Between its two end wheels, the lower run of a robot's track rests on small rollers. Design the beam that carries them on one side of the robot.

Datum: the beam's middle, at the height of the roller axes. There are two rows of 16 rollers at a pitch of 26 mm, each 22 mm across on an M5 stud. The studs screw in from both flanks, which are 37 mm apart.

Two brackets hold the beam from above. Their feet are 8 mm long, sit 78 mm either side of the middle and end 5 mm above the axes. Each has two M4 threads, 12.5 and 24.5 mm from the inner flank. Lugs on the track pass 6 mm below the axes. The front wheel's axle lies 258 mm from the middle and 71 mm above the roller axes; its rim has a radius of 82 mm, and its teeth reach out to 85.6 mm.

A hard landing puts 490 N upward on an end roller, its centre 5.5 mm outside the flank. Mud and grit get everywhere here. The robot has two beams, so 40 a year.

The bracket feet and the track's lugs leave a depth of 11 mm. I use 10 mm, from 5 above the axes to 5 below, with 1 mm over the lugs.

A solid bar would be heavy, so I mill a ladder. Each 9 mm rung carries a roller at both ends, and its length gives the 8.2 mm threads their room. Thirteen windows save about 150 g. The two spots at the brackets stay solid.

The load at the end bends the overhang. The side members are 7 mm wide near the middle and the brackets, and 5 mm toward the ends. At the start of the thinner part the moment is 490 N × 73.5 mm = 36 N m, and two members of 5 × 10 mm see 216 MPa if they share it. The roller's offset puts more on the nearer one. So I choose 7075-T6, which yields at about 500 MPa, and leave the true peak to a load test.

The M4 screws are countersunk from below, clear of the lugs.

In a hard landing the front end comes close to the wheel. Even on rigid brackets, 490 N lifts the beam's tip by 2.5 mm, and a square upper edge would meet the wheel's teeth after 2.1 mm. So I give that edge a 3 mm chamfer, at both ends, as the same beam serves left and right. With it, the beam would meet the teeth only after 4.9 mm. The end roller meets the wheel's smooth rim first, after 2.6 mm, and stops the beam short of the teeth.

The model, in CadQuery:

```python
"""Roller rail."""

from math import radians, tan
import cadquery as cq

PITCH = {2.5: 0.45, 3: 0.5, 4: 0.7, 5: 0.8, 6: 1.0, 8: 1.25, 12: 1.75}
CLEAR = {3: 3.4, 4: 4.5, 5: 5.5, 6: 6.6}
COUNTERSINK = {3: 6.72, 4: 8.96, 5: 11.2}  # ISO 10642
WHEEL_IN = 132
ROLLER_W = 10
ROLLER_GAP = 0.5
ROAD_ROLLERS = 16
ROAD_PITCH = 26
ROAD_IN, ROAD_OUT, ROAD_HALF, ROAD_DEPTH = WHEEL_IN + ROLLER_W + ROLLER_GAP, 179.5, 201, 10
ROAD_RUNG, ROAD_STILE, ROAD_END_STILE = 9, 7, 5
ROAD_CHAMFER = 3  # keeps the upper end edges off the wheel's teeth in a hard landing
STRUT_OFFSET = 3 * ROAD_PITCH

MIDDLE = (0, 0, (ROAD_IN + ROAD_OUT) / 2)


def row(count, pitch):
    return [(k - (count - 1) / 2) * pitch for k in range(count)]


def windows(places, stile):
    """The openings between the rungs, centred on the given x places."""
    sketch = (
        cq.Sketch()
        .push([(x, 0) for x in places])
        .rect(ROAD_PITCH - ROAD_RUNG, ROAD_OUT - ROAD_IN - 2 * stile)
        .reset()
        .vertices()
        .fillet(4.5)
    )
    return cq.Workplane("XZ", origin=MIDDLE).placeSketch(sketch).extrude(ROAD_DEPTH / 2, both=True)


def tapped(z, d, depth):
    """A blind metric thread down from z, with its core hole and the drill's point."""
    core, end = d - PITCH[d], z - depth
    floor = end - 2 * PITCH[d]
    return (
        cq.Workplane("XZ")
        .polyline([
            (0, z),
            (d / 2, z),
            (d / 2, end),
            (core / 2, end),
            (core / 2, floor),
            (0, floor - core / 2 * tan(radians(20))),
        ])
        .close()
        .revolve(360, (0, 0, 0), (0, 1, 0))
    )


def make_roller_rail():
    """A ladder with a roller at both ends of each rung.

    X runs along the beam, Y up and Z outward. The origin is level with the roller axes, in the robot's middle plane, 161 inward of the beam's middle.
    """
    rail = (
        cq.Workplane("XY", origin=MIDDLE)
        .box(2 * ROAD_HALF, ROAD_DEPTH, ROAD_OUT - ROAD_IN)
        .edges("|Y")
        .fillet(2)
    )

    places = [x for x in row(ROAD_ROLLERS - 1, ROAD_PITCH) if abs(x) != STRUT_OFFSET]
    inner = [x for x in places if abs(x) <= STRUT_OFFSET + ROAD_PITCH]
    outer = [x for x in places if abs(x) > STRUT_OFFSET + ROAD_PITCH]
    rail = rail.cut(windows(inner, ROAD_STILE)).cut(windows(outer, ROAD_END_STILE))

    end, top, leg = ROAD_HALF + 1, ROAD_DEPTH / 2 + 1, ROAD_CHAMFER + 2  # the cutter stands 1 proud of the beam
    cutter = (
        cq.Workplane("XY", origin=(0, 0, ROAD_IN - 1))
        .polyline([(end, top), (end - leg, top), (end, top - leg)])
        .close()
        .extrude(ROAD_OUT - ROAD_IN + 2)
    )
    rail = rail.cut(cutter).cut(cutter.mirror("YZ"))

    rail = (
        rail.copyWorkplane(cq.Workplane("XZ", origin=(0, -ROAD_DEPTH / 2, 0)))
        .pushPoints([(x, z) for x in (-STRUT_OFFSET, STRUT_OFFSET) for z in (155, 167)])
        .cskHole(CLEAR[4], COUNTERSINK[4], 90)
    )

    stud = tapped(ROAD_OUT, 5, 8.2)
    for side in (stud, stud.mirror("XY", MIDDLE)):
        studs = (
            cq.Workplane("XY")
            .rarray(ROAD_PITCH, 1, ROAD_ROLLERS, 1)
            .eachpoint(lambda loc: side.val().moved(loc), True)
        )
        rail = rail.cut(studs)
    return rail


result = make_roller_rail()
```
